A switch box hangs on the side of a round turbine mast, and the generator's cable passes from the mast into it. This part carries the box and encloses the passage. Distances are from the mast's axis, along a horizontal line.

- Mast tube: steel, 76.1 mm outside, 5 mm wall, with a 40.4 mm hole in one side. The part is joined there for good.
- At the hole, the worst gust bends the mast with 1.6 kN × 1.64 m = 2.6 kN m, so the opening must not stay a weak spot.
- Box: its flat pad, 42 mm across, sits at 70 mm on sealant. Four M4 screws on a 32 mm circle reach 8 mm past the pad.
- A cable gland, 22 mm over its corners, stands 25 mm out of the pad toward the mast. Its cable is 8.5 mm thick and turns up inside the tube.
- Rain, -20 to 40 °C.
- 1,500 a year.

A thick ring welded into the mast fills the hole and gives the box a flat seat on a round tube. It is turned from S235 bar, which welds readily; its 40 mm outside fits the hole with 0.4 mm of play.

The 23 mm bore leaves 0.5 mm round the gland's corners, so the gland stands inside the boss, out of the rain. The wall is then 8.5 mm thick. That holds the four M4 threads, with 2 mm of metal outside them and 2.5 mm inside. They are 10 mm deep for screws that reach 8 mm.

The boss is 46 mm long, from the pad at 70 mm to 24 mm from the axis. At the boss's sides the tube's inner wall curves in to 26.3 mm, so the boss still passes right through the wall there. A 2 mm chamfer on the inner end of the bore removes the sharp edge where the cable turns. Powder coat goes on after welding, with the threads masked.

The model, in OpenSCAD:

```openscad
// Socket boss. Its origin is the middle of the face under the box's pad, 70 mm from the mast's axis.
// Z points away from the mast, and Y up along it.

$fn = 96;

PITCH = 0.7;       // M4, ISO 261 coarse
TAP_DRILL = 3.3;   // M4
DRILL_POINT = 118; // degrees
RUN_OUT = 1.6;     // pitches drilled past a thread
SOCKET_BOSS_D = 40;
SOCKET_BOSS_L = 46;
SOCKET_BORE = 23;
BOX_PCD = 32;
BOX_M = 4;
BOX_TAP = 10;

EDGE = 0.5;        // chamfer on the outer edges and the top of the bore
BORE_LEAD = 2;     // chamfer at the bottom of the bore

function drill_point(d, angle = DRILL_POINT) = d / 2 / tan(angle / 2);

// What a tapped hole takes away: the thread, plain at its major diameter, and the tap drill's run-out.
module tapped(d, depth, core, pitch) {
    floor_z = -depth - RUN_OUT * pitch;
    rotate_extrude()
        polygon([
            [0, 1],
            [0, floor_z - drill_point(core)],
            [core / 2, floor_z],
            [core / 2, -depth],
            [d / 2, -depth],
            [d / 2, 1]
        ]);
}

// The turned boss, with its bore and chamfers.
module boss() {
    ri = SOCKET_BORE / 2;
    ro = SOCKET_BOSS_D / 2;
    rotate_extrude()
        polygon([
            [ri, -SOCKET_BOSS_L + BORE_LEAD],
            [ri + BORE_LEAD, -SOCKET_BOSS_L],
            [ro - EDGE, -SOCKET_BOSS_L],
            [ro, -SOCKET_BOSS_L + EDGE],
            [ro, -EDGE],
            [ro - EDGE, 0],
            [ri + EDGE, 0],
            [ri, -EDGE]
        ]);
}

difference() {
    boss();
    for (k = [0:3])
        rotate([0, 0, 45 + 90 * k])
            translate([BOX_PCD / 2, 0, 0])
                tapped(BOX_M, BOX_TAP, TAP_DRILL, PITCH);
}
```
